This lever is the releasable joint in a circuit breaker's closing linkage. While it is held, pushing it closes the contacts; when let go, it swings and they open.

The datum is its own pivot, a 2 mm steel pin; sizes are forward and up, with the contacts open and the lever held. A 1.4 mm wire link pushes it at 2.3 mm behind and 3.2 mm below, with up to 25 N. A latch holds it at 6.4 mm behind and 3.3 mm below. While the lever is swung out, it has to keep the latch pushed aside.

The carrier's main pin lies 9.9 mm behind and 3.5 mm above. While the contacts touch, the lever also shows red behind a window 2.5 mm high and 4.8 mm wide, from 0.8 mm left of the pole's middle to 4.0 mm right of it. Closing turns carrier and lever 17 degrees upward about the main pin, so with the contacts open the red lies about 13 mm from that pin and 37 to 50 degrees below forward. The carrier's green flag starts at 33 degrees, 12.7 to 13.7 mm from the pin. If a contact welds, the red has to catch on that flag, so that it still shows and the handle can't reach off. Side room at the linkage is 2.0 to 4.2 mm right of the pole's middle. Arcs burn nearby. Yearly need: 800,000.

One moulding can be lever and flag together. I use red flame-retardant PA6 with 30 % glass: stiff enough for the link, and the colour needs no paint or label.

The lever is a plate 2 mm thick. The pin runs in a 2.1 mm bore and the link in a 1.5 mm bore, with 2.1 mm of plastic between them. At 25 N the link bears with 25 / (1.4 × 2) = 9 MPa.

The latch acts 7.2 mm from the pivot, much further out than the link's line of push, so it carries only a fraction of the 25 N. From that point the rim follows an arc of 7.2 mm radius over 44 degrees. It holds the latch aside until the lever has swung back.

The red skirt reaches sideways from the plate, 5 mm wide and 1.3 mm thick, and fills the window. The mould parts in the plate.

CAD program (FreeCAD, mm):

```python
"""Pawl. The link pushes its eye, its tail bears on the latch, and its red skirt stands in the window while the contacts touch.
With a welded contact the falling handle draws the skirt against the carrier's flag: red still shows, and the handle stops short of off.
Outlines are (forward, up) from the carrier's main pin. The solid's origin is the lever's own pivot, in the pole's middle; forward is -Y, up is Z, right is X."""

import FreeCAD as App
import Part
from FreeCAD import Vector
from math import acos, atan2, cos, degrees, dist, radians, sin

PITCH = 18
HALF = PITCH / 2
WINDOW_X = -0.8
PIN_D = 2
PAWL_PIN, LINK_EYE = (9.9, -3.5), (7.6, -6.7)
LEVER_X = (2.1, 4.1)
TAIL = 7.2
FIT = 0.1
LINK_D = 1.4


def turn(point, angle, about=(0, 0)):
    """A point given from `about`, turned round it."""
    c, s = cos(radians(angle)), sin(radians(angle))
    return (about[0] + point[0] * c - point[1] * s, about[1] + point[0] * s + point[1] * c)


def heading(a, b):
    return degrees(atan2(b[1] - a[1], b[0] - a[0]))


def corner(a, b, from_a, from_b):
    """The point at these distances from a and b, left of the way from a to b."""
    d = dist(a, b)
    return turn((from_a, 0), heading(a, b) + degrees(acos((from_a**2 + d**2 - from_b**2) / (2 * from_a * d))), a)


NOSE_R = (dist((0, 0), PAWL_PIN) ** 2 - TAIL**2) ** 0.5  # the pawl's tail presses straight at the main pin
NOSE_ANGLE = heading((0, 0), corner(PAWL_PIN, (0, 0), TAIL, NOSE_R))


def side(points, x=0, origin=PAWL_PIN):
    """The points of a side outline at x, for a piece whose origin is that point of the outline."""
    return [Vector(x, origin[0] - u, z - origin[1]) for u, z in points]


def prism(wire, x0, x1):
    """A side outline at x0 extruded to x1."""
    return Part.Face(wire).extrude(Vector(x1 - x0, 0, 0))


def cylinder(centre, radius, x0, x1):
    return Part.makeCylinder(radius, x1 - x0, side([centre], x0)[0], Vector(1, 0, 0))


def bore(centre, diameter, x0=-HALF, x1=HALF):
    return cylinder(centre, diameter / 2, x0, x1)


rim = [turn((TAIL, 0), NOSE_ANGLE - 90 + a, PAWL_PIN) for a in (0, 22, 44)]  # holds the latch off until the pawl is back
skirt = [turn((r, 0), a) for r, a in ((12, -50), (13.3, -50), (13.3, -43), (13.3, -36.5), (12, -36.5))]

arc = Part.Arc(*side(rim, LEVER_X[1])).toShape()
line = Part.makePolygon(side([rim[2], *skirt[1:], (11.2, -4.5), (8.6, -2.2), turn((NOSE_R, 2), NOSE_ANGLE), rim[0]], LEVER_X[1]))
lever = prism(Part.Wire([arc] + line.Edges), LEVER_X[1], LEVER_X[0])
boss = cylinder(PAWL_PIN, 1.95, *LEVER_X)
flag = prism(Part.makePolygon(side(skirt + skirt[:1], LEVER_X[1])), LEVER_X[1], WINDOW_X - 0.1)

part = lever.fuse(boss).removeSplitter()
part = part.fuse(flag).removeSplitter()
part = part.cut(bore(PAWL_PIN, PIN_D + FIT))
part = part.cut(bore(LINK_EYE, LINK_D + FIT))

result = part
Part.show(result)
```
